The jaw carries a bolted-on finger in a pneumatic gripper, and a sliding wedge moves it 25 mm outward along X. Datum: piston axis in the finger-face plane, Z into the gripper, jaw closed.

- Aluminium channel: 34 wide, floor at z 35.5, open to x 117. Grooves each side at z 15.5, 23.5 and 31.5, with 5.6 mouths, 7 deep, flanks 15°.
- Wedge: a T-shaped hook at 45°, 26 wide, 6 thick, on a 14 web with 1 mm root radii. Its outer face passes x 27.5 at z 27.6. A centre rib starts 12 behind the hook.
- Cover sheet: reaches x 27.5 and z 2.3; the jaw passes behind it.
- Opposite jaw: the same part turned 180° about Z; closed, it reaches x -0.5.
- Finger: M12 at x 38 and 78, with 16 mm sleeves.
- Switch cam: 20.9 wide, 10 high, between x 43 and 82. Its holder fills the last 8 mm to x 91.5, with an M3 screw at x 87.5, y -6.6.
- Loads: at 8 bar 1,860 N closing and 2,000 N opening; 4,000 N pull along -Z.
- 2,000 a year, in dust.

Dust and sliding under load call for a hard skin on a tough core, so I use 16MnCr5: milled soft, ribs and T-slot broached, case-hardened, then ground where it slides or locates.

The body is 33.7 mm wide and 35.3 high. It runs on its rib flanks, with 0.04 mm of play each; sides, tips and back stay clear. Three ribs a side over 91 mm put the 4,000 N pull at about 1.2 MPa on average.

The T-slot is 26.5 mm wide, which leaves cheeks of 3.6 mm. Its roots have 1 mm radii, and its lips end in small lands instead of knife edges. The inner 28 mm of the face is cut back 2.6 mm to pass behind the sheet.

The cam's pocket is 21 mm wide, 10 deep and open at the outer end. The finger threads are 19 mm deep; their drill points stop about 0.9 mm short of the pocket.

The part in CadQuery (millimetres):

```python
"""Base jaw."""

import math
import cadquery as cq

PITCH = {3: 0.5, 5: 0.8, 6: 1, 10: 1.5, 12: 1.75}
TAP_DRILL = {3: 2.5, 5: 4.2, 6: 5, 10: 8.5, 12: 10.2}
LEAD_IN, EDGE = 0.5, 0.3
CARBIDE_POINT = 140
CHANNEL_W, FLOOR_Z = 34, 35.5
RIBS, RIB_Z, RIB_PITCH = 3, 15.5, 8
GROOVE_MOUTH = 5.6
GROOVE_DEPTH = 7
FLANK_ANGLE = 15
JAW_ROOT_R = 0.5  # at the ribs, the step and the cam pocket
FLANK_PLAY, SIDE_PLAY, TIP_PLAY, FLOOR_PLAY = 0.04, 0.15, 0.4, 0.2
RIB_ZS = [RIB_Z + k * RIB_PITCH for k in range(RIBS)]
FLANK_SLOPE = math.tan(math.radians(FLANK_ANGLE))
STROKE = 25
SEAT_D, SEAT_DEPTH = 16, 4  # H7 seats for centring sleeves
JAW_OUT, JAW_STEP_X = 91.5, 28.5
FINGER_X, FINGER_PITCH = 38, 40  # M12
JAW_IN, JAW_STEP_Z, FINGER_THREAD = 0.5, 2.6, 19
JAW_W, JAW_H = CHANNEL_W - 2 * SIDE_PLAY, FLOOR_Z - FLOOR_PLAY
RIB_TIP_Y = CHANNEL_W / 2 + GROOVE_DEPTH - TIP_PLAY
FINGER_XS = [FINGER_X, FINGER_X + FINGER_PITCH]
WEDGE_ANGLE = 45
WEDGE_W = 26
WEB_W = 14
WEDGE_TOP_X = 27.5
HOOK_T = 6
HOOK_GAP = 12
HOOK_ROOT_R = 1
SLOT_ROOT_R = 1
HOOK_PLAY = 0.1  # a face: the wedge can lean as far as rod and piston let it, without binding
WEDGE_SIDE_PLAY, LIP_PLAY = 0.25, 0.5
LIP_LAND = 0.7
LAND_CUT_W = 3
NECK_W = WEB_W + 2 * HOOK_ROOT_R
ROOM_W = WEDGE_W + 2 * WEDGE_SIDE_PLAY
WEDGE_SLOPE = math.tan(math.radians(WEDGE_ANGLE))
WEDGE_TOP_Z = JAW_STEP_Z + STROKE
CAM_POCKET_X, CAM_POCKET_W, CAM_POCKET_DEPTH, CAM_POCKET_R = 39.5, 21, 10, 3.5
HOLDER_SCREW_Y = -6.6
HOLDER_L = 8
HOLDER_THREAD = 7
CAM_POCKET_Z = JAW_H - CAM_POCKET_DEPTH
HOLDER_X = JAW_OUT - HOLDER_L
UP, DOWN = (0, 0, 1), (0, 0, -1)


def slope_x(z, inward=0.0):
    """X of the hook's outer face at height z, or of a parallel face that lies so far further in."""
    return WEDGE_TOP_X + (z - WEDGE_TOP_Z) * WEDGE_SLOPE - inward / math.cos(math.radians(WEDGE_ANGLE))


def tap_drill_depth(size, thread):
    """A blind hole is drilled two pitches deeper than its thread."""
    return thread + 2 * PITCH[size]


def hole(at, along, d, depth, lead_in=0.0, point=None):
    """A hole to cut, from its mouth, with a 45 degree lead-in, and a flat floor or a drill's point of this angle."""
    at, along = cq.Vector(at), cq.Vector(along)
    tool = cq.Workplane(obj=cq.Solid.makeCylinder(d / 2, depth, at, along))
    if lead_in:
        tool = tool.union(cq.Workplane(obj=cq.Solid.makeCone(d / 2 + lead_in, d / 2, lead_in, at, along)))
    if point:
        tip = d / 2 / math.tan(math.radians(point / 2))
        tool = tool.union(cq.Workplane(obj=cq.Solid.makeCone(d / 2, 0, tip, at + along * depth, along)))
    return tool


def tapped_hole(at, along, size, thread):
    drilled = hole(at, along, TAP_DRILL[size], tap_drill_depth(size, thread), point=CARBIDE_POINT)
    return drilled.union(hole(at, along, size, thread))


def hook_slot_section():
    """The T-slot, as (y, inward from the hook's outer face): room for the hook, for its web, and for the wedge's centre rib."""
    room, neck = ROOM_W / 2, NECK_W / 2 + WEDGE_SIDE_PLAY
    hook_in, rib_out = HOOK_T + HOOK_PLAY, HOOK_T + HOOK_GAP - LIP_PLAY
    half = [
        (room, -HOOK_PLAY),
        (room, hook_in),
        (neck, hook_in),
        (neck, rib_out),
        (room, rib_out),
        (room, rib_out + HOOK_GAP),
    ]
    outline = half + [(-y, i) for y, i in reversed(half)]
    return cq.Sketch().polygon(outline + outline[:1]).vertices("<X or >X").fillet(SLOT_ROOT_R)


def land_cuts():
    """Height and depth of the two cuts in the jaw's inner end that blunt the lips and the edge of the slot's outer face."""
    lip_z = (JAW_IN + LIP_LAND - slope_x(0, HOOK_T + HOOK_PLAY)) / WEDGE_SLOPE
    return (lip_z - LAND_CUT_W / 2, LIP_LAND), (JAW_STEP_Z, slope_x(JAW_STEP_Z + LIP_LAND, -HOOK_PLAY) - JAW_IN)


def top_land_x():
    """Middle of the cut in the jaw's back that blunts the lips' other end."""
    return slope_x(JAW_H - LIP_LAND, HOOK_T + HOOK_PLAY) + LAND_CUT_W / 2


def rib_half_width(y):
    """Half the thickness of a jaw's rib at this distance from the middle."""
    return GROOVE_MOUTH / 2 - FLANK_PLAY - (y - CHANNEL_W / 2) * FLANK_SLOPE


def jaw_section():
    """A jaw with three ribs a side, as (y, z)."""
    side = JAW_W / 2
    root, tip = rib_half_width(side), rib_half_width(RIB_TIP_Y)
    half = [(side, 0)]
    for z in RIB_ZS:
        half += [(side, z - root), (RIB_TIP_Y, z - tip), (RIB_TIP_Y, z + tip), (side, z + root)]
    half.append((side, JAW_H))
    return half + [(-y, z) for y, z in reversed(half)]


inner_end = cq.Plane.named("YZ", (JAW_IN, 0, 0))
across_slot = cq.Plane(origin=(slope_x(0), 0, 0), xDir=(0, 1, 0), normal=(WEDGE_SLOPE, 0, 1))

part = (
    cq.Workplane(inner_end)
    .polyline(jaw_section())
    .close()
    .extrude(JAW_OUT - JAW_IN)
    .edges("|X")
    .filter(lambda e: abs(e.Center().y) < JAW_W / 2 + JAW_ROOT_R and EDGE < e.Center().z < JAW_H - EDGE)
    .fillet(JAW_ROOT_R)
)

# Lead-in on the end that enters the slideway
part = part.faces("<X").edges().filter(lambda e: abs(e.Center().y) > JAW_W / 4).chamfer(LEAD_IN)

# Step that passes under the cover sheet, and the broken edge of the finger face
part = part.cut(cq.Workplane("XY").box(JAW_STEP_X, CHANNEL_W, JAW_STEP_Z, centered=(False, True, False)))
part = (
    part.edges("|Y")
    .edges(cq.selectors.NearestToPointSelector((JAW_STEP_X, 0, JAW_STEP_Z)))
    .fillet(JAW_ROOT_R)
)
part = part.faces("<Z").edges().chamfer(EDGE)

# Oblique T-slot, and the lands that blunt its edges and lead the hook in
part = part.cut(cq.Workplane(across_slot).placeSketch(hook_slot_section()).extrude(JAW_OUT))
for z, depth in land_cuts():
    part = part.cut(cq.Workplane(inner_end).center(0, z).slot2D(WEDGE_W, LAND_CUT_W).extrude(depth))
part = part.cut(
    cq.Workplane("XY", origin=(top_land_x(), 0, JAW_H)).slot2D(WEDGE_W, LAND_CUT_W, 90).extrude(-LIP_LAND)
)

# Finger holes
for x in FINGER_XS:
    part = part.cut(tapped_hole((x, 0, 0), UP, 12, FINGER_THREAD))
    part = part.cut(hole((x, 0, 0), UP, SEAT_D, SEAT_DEPTH, EDGE))

# Pocket for the switching cam, open at the outer end
part = part.cut(
    cq.Workplane("XY", origin=(CAM_POCKET_X, 0, CAM_POCKET_Z))
    .box(JAW_OUT, CAM_POCKET_W, CAM_POCKET_DEPTH, centered=(False, True, False))
    .edges("|Z")
    .fillet(CAM_POCKET_R)
)
part = (
    part.edges()
    .filter(lambda e: abs(e.Center().z - CAM_POCKET_Z) < 0.01)
    .filter(lambda e: e.Center().x < HOLDER_X and abs(e.Center().y) < JAW_W / 2 - 1)
    .fillet(JAW_ROOT_R)
)
part = part.cut(tapped_hole((HOLDER_X + HOLDER_L / 2, HOLDER_SCREW_Y, CAM_POCKET_Z), DOWN, 3, HOLDER_THREAD))

result = part
```
